- Lets a suction hose turn freely on a pool cleaner's head, and carries the hose's hand nut. 40,000 a year.
- Datum: top face of a fixed HDPE washer, 47 mm outside and 40.6 mm bore, z = 0. Suction presses the piece onto it with about 36 N.
- Inside: a fixed journal tapering from 39.1 mm at z = −2 to 37.9 mm at z = 56.9. Four spring hooks, 40.4 mm over them, catch there.
- Outside: a split neck closes round it in assembly. Its bore is 49 mm, with a lip bored 44.4 mm from z = 21.1 to 23.7. The neck and its ring end at z = 23.8.
- Nut: right-hand trapezoidal thread, 44 mm, 2.5 mm pitch, three turns. Its 48 mm mouth seats at z = 45.5, and it has room inside up to z = 57.1.
- A wet hand must hold the piece while the nut is undone with about 1 N·m.
- Hose pull: 100 N, which the neck should take before the hooks. Gritty, chlorinated water.

The pull decides the lower half. A ring of 48.2 mm sits 0.45 mm under the neck's lip, while the top face, at z = 56.0, is 0.9 mm short of the hooks, so the lip loads first. They overlap on π/4 × (48.2² − 44.4²) = 276 mm², or 0.36 MPa at 100 N. A second ring lies 5 mm lower.

The lip's lead over the hooks is 0.9 − 0.45 = 0.45 mm. Collar, neck and journal, each moulded to about ±0.1 mm, can use up 0.3 mm, so at least 0.15 mm of the lead is left, and as much of the play under the lip. With only 0.25 mm under the lip and 0.4 mm under the hooks, the lead would be 0.15 mm: the same spread could put the pull on the hooks, or close the gap under the lip and make the piece bind.

The bore follows the journal's taper, from 39.4 to 38.2 mm, with about 0.3 mm of diametral play. It runs wet, so the material is acetal, which slides well on HDPE. Its weak spot is chlorine, which slowly makes it chalky and brittle: the grade must be a copolymer, which bears it better than the homopolymer, and its life in dosed pool water is still to be tested.

Between neck and nut the outside is waisted to 45 mm, with eight drop-shaped ribs standing up to 1.6 mm proud for a wet hand. A 52.4 mm bead covers the neck's mouth with a gap of 0.8 mm, which keeps out coarse grit but not sand. Sand can get as far as the washer, so a run in sandy water must still show that the piece goes on turning freely. The thread starts above a flat shoulder, against which the nut is drawn tight.

A split cavity forms thread, ribs and rings in one shot. The tapered bore lets a single core draw from the wide end.

The part in build123d (millimetres):

```python
"""Swivel collar. Origin at the face that runs on the thrust washer."""

from build123d import *

THRUST_S = 262.5
NECK_END_S = 288.2
COLLAR_BEAD_S = 289.1
NUT_S = 310
COLLAR_END_S = 320.5  # 0.9 mm short of the hooks, so that the neck's lip takes the pull first
NECK_LIP_L = 2.6
WASHER_T = 2
COLLAR_S = THRUST_S + WASHER_T
JOURNAL_D, JOURNAL_TOP_D, JOURNAL_PLAY = 39.1, 37.9, 0.32
SLEEVE_D, GRIP_D, COLLAR_BEAD_D = 43.4, 45, 52.4
COLLAR_RING_D, COLLAR_RING_W, COLLAR_RING_PITCH, COLLAR_PLAY = 48.2, 2.2, 5, 0.45  # two rings in the shells' neck; the play outlasts a moulding spread of 0.3
GRIP_RIBS, GRIP_RIB_AXIS = 8, 18.2
GRIP_RIB = [(4, 1), (5.9, 5), (5.7, 11), (4.2, 19)]  # a drop that points to the nut: radius, and height over the bead
THREAD_D, THREAD_PITCH, THREAD_TURNS, THREAD_START = 44, 2.5, 3, 1.6  # moulded trapezoidal thread, right-hand
THREAD_DEPTH = 1
THREAD_CREST = 0.55
THREAD_FLANK = 0.65
NUT_PRELOAD = 0.04  # the hand draws the nut's mouth so far into the collar's shoulder
NUT_D = 48


def turned(profile):
    """A polygon of (radius, height), revolved about z."""
    with BuildPart() as part:
        with BuildSketch(Plane.XZ):
            Polygon(*profile)
        revolve(axis=Axis.Z)
    return part.part


def collar_bore():
    bottom, top = (JOURNAL_D + JOURNAL_PLAY) / 2, (JOURNAL_TOP_D + JOURNAL_PLAY) / 2
    return [(bottom + 0.5, 0), (bottom, 0.8), (top, COLLAR_END_S - COLLAR_S)]


def thread(crest, way, start, turns):
    """A helical ridge that begins on the x axis at the height start; way is 1 on a shaft and -1 in a bore."""
    deep = THREAD_DEPTH + 0.3
    foot = THREAD_CREST / 2 + THREAD_FLANK * deep
    with BuildPart() as part:
        with BuildLine():
            Helix(THREAD_PITCH, THREAD_PITCH, crest, center=(0, 0, start))
        with BuildSketch(Plane.XZ):
            Polygon((crest, start - way * THREAD_CREST / 2), (crest, start + way * THREAD_CREST / 2), (crest - way * deep, start + way * foot), (crest - way * deep, start - way * foot))
        sweep(is_frenet=True)
    return [Pos(0, 0, k * THREAD_PITCH) * part.part for k in range(turns)]


def grip_rib():
    """One of the drop-shaped ribs by which the collar is held while the nut is turned."""
    with BuildPart() as part:
        with BuildSketch(Plane.XZ):
            with BuildLine():
                flank = Spline(*GRIP_RIB)
                Polyline(flank @ 1, (0, GRIP_RIB[-1][1]), (0, GRIP_RIB[0][1]), flank @ 0)
            make_face()
        revolve(axis=Axis.Z)
    return Rot(0, 0, 180) * part.part


bead, nut, top = COLLAR_BEAD_S - COLLAR_S, NUT_S - COLLAR_S, COLLAR_END_S - COLLAR_S
root, sleeve, ring = THREAD_D / 2 - THREAD_DEPTH, SLEEVE_D / 2, COLLAR_RING_D / 2
under_lip = NECK_END_S - NECK_LIP_L - COLLAR_PLAY - COLLAR_S
rings = [(r, under_lip - k * COLLAR_RING_PITCH + z) for k in (1, 0) for r, z in ((sleeve, -COLLAR_RING_W), (ring, 0.3 - COLLAR_RING_W), (ring, -0.05), (sleeve, 0))]
with BuildPart() as part:
    with BuildSketch(Plane.XZ):
        with BuildLine():
            grip = ThreePointArc((GRIP_D / 2 + 1.2, bead + 3), (GRIP_D / 2, (bead + nut) / 2), (NUT_D / 2 - 0.2, nut - 1.8))
            Polyline(grip @ 1, (NUT_D / 2 - 0.2, nut + NUT_PRELOAD), (THREAD_D / 2, nut + NUT_PRELOAD), (root, nut + 0.2), (root, top - 0.3), (root - 0.3, top), (0, top), (0, 0),
                     (sleeve, 0), *rings, (sleeve, bead - 0.2), (COLLAR_BEAD_D / 2, bead), (COLLAR_BEAD_D / 2, bead + 1.8), grip @ 0)
        make_face()
    revolve(axis=Axis.Z)
    with Locations((0, 0, bead)), PolarLocations(GRIP_RIB_AXIS, GRIP_RIBS):
        add(grip_rib())
    add(turned([(0, 0), *collar_bore(), (0, top)]), mode=Mode.SUBTRACT)
    add(thread(THREAD_D / 2, 1, nut + THREAD_START, THREAD_TURNS))

result = part.part
```
